Two linear axes of a laboratory sampler are pulled by toothed belts, and this part ties the belt to the moving carriage.

- Belt: GT2, 2 mm pitch, 6 wide, 0.65 thick between teeth and 1.4 over them. The teeth face the carriage.
- Datum: the carriage's seat is z = 0 and the belt's middle is y = 0. The belt's back runs at z = 5.77.
- The seat lies beside the belt, from y = 6 to 16, and is 24 long.
- Two M3 screws enter the seat at y = 11, 14 apart along the belt. They also hold a flat steel plate that closes on the belt's back.
- Pull: 60 N at peak, either way.
- The belt must not creep, and it must be possible to fit it without threading an end.
- 300 a year.

The belt runs beside the seat, so the part has to reach out from the screws and hold the belt in the air. I mill it from 6061 as a block 24 x 19.5 x 5.77; the height puts its top face level with the belt's back.

Twelve grooves at 2 mm pitch take the teeth, so the 60 N peak is 5 N a tooth and doesn't rely on friction. They are 1.25 wide and leave 0.1 under the tooth tips. The bed between them is 0.61 deep for a belt of 0.65, so the plate squeezes the belt by 0.04 and then lands on the block. The bed is open at the outer edge, and the belt is simply laid in.

The belt pulls 11 mm off the screw line: 660 N mm, or 47 N across the belt on each of two screws 14 apart, besides 30 N along it. Plain 3.4 clearance holes are enough, because clamping friction carries that.

CAD program (CadQuery, mm):

```python
"""Belt jaw. It lies on its carriage at z = 0; the belt runs along x, about y = 0."""

import cadquery as cq

CLEARANCE = {2: 2.4, 2.5: 2.9, 2.9: 3.4, 3: 3.4, 4: 4.5, 5: 5.5, 6: 6.6, 8: 9}

# GT2 belt; land, tooth: inside the pitch line; back: outside it
BELT_PITCH = 2
BELT_WIDTH = 6
BELT_LAND = 0.25
BELT_TOOTH = 1
BELT_BACK = 0.4
CLAMP_LENGTH = 24
CLAMP_SCREWS = 14
BELT_SQUEEZE = 0.04


def belt_bed(across, back):
    """The belt's seat in a jaw, under its back at z = `back`: the lands squeeze it, and grooves at its pitch take the teeth."""
    bed = back - BELT_BACK - BELT_LAND + BELT_SQUEEZE
    groove_floor = back - BELT_BACK - BELT_TOOTH - 0.1
    middle = sum(across) / 2
    width = across[1] - across[0]
    seat = (
        cq.Workplane("XY", origin=(0, middle, bed))
        .rect(CLAMP_LENGTH, width)
        .extrude(back - bed)
    )
    grooves = (
        cq.Workplane("XY", origin=(0, middle, groove_floor))
        .rarray(BELT_PITCH, 1, CLAMP_LENGTH // BELT_PITCH, 1)
        .rect(0.6 * BELT_PITCH + 0.05, width)
        .extrude(bed - groove_floor)
    )
    return seat.union(grooves)


JAW = 5.77
JAW_SCREW = 11  # from the middle of the belt

edge = BELT_WIDTH / 2
jaw = (
    cq.Workplane("XY", origin=(0, -edge - 0.5, 0))
    .box(CLAMP_LENGTH, JAW_SCREW + 5 + edge + 0.5, JAW, centered=(True, False, False))
    .cut(belt_bed((-edge - 0.5, edge + 1.5), JAW))
    .faces(">Z")
    .workplane(origin=(0, JAW_SCREW, JAW))
    .rarray(CLAMP_SCREWS, 1, 2, 1)
    .hole(CLEARANCE[3])
)

result = jaw
```
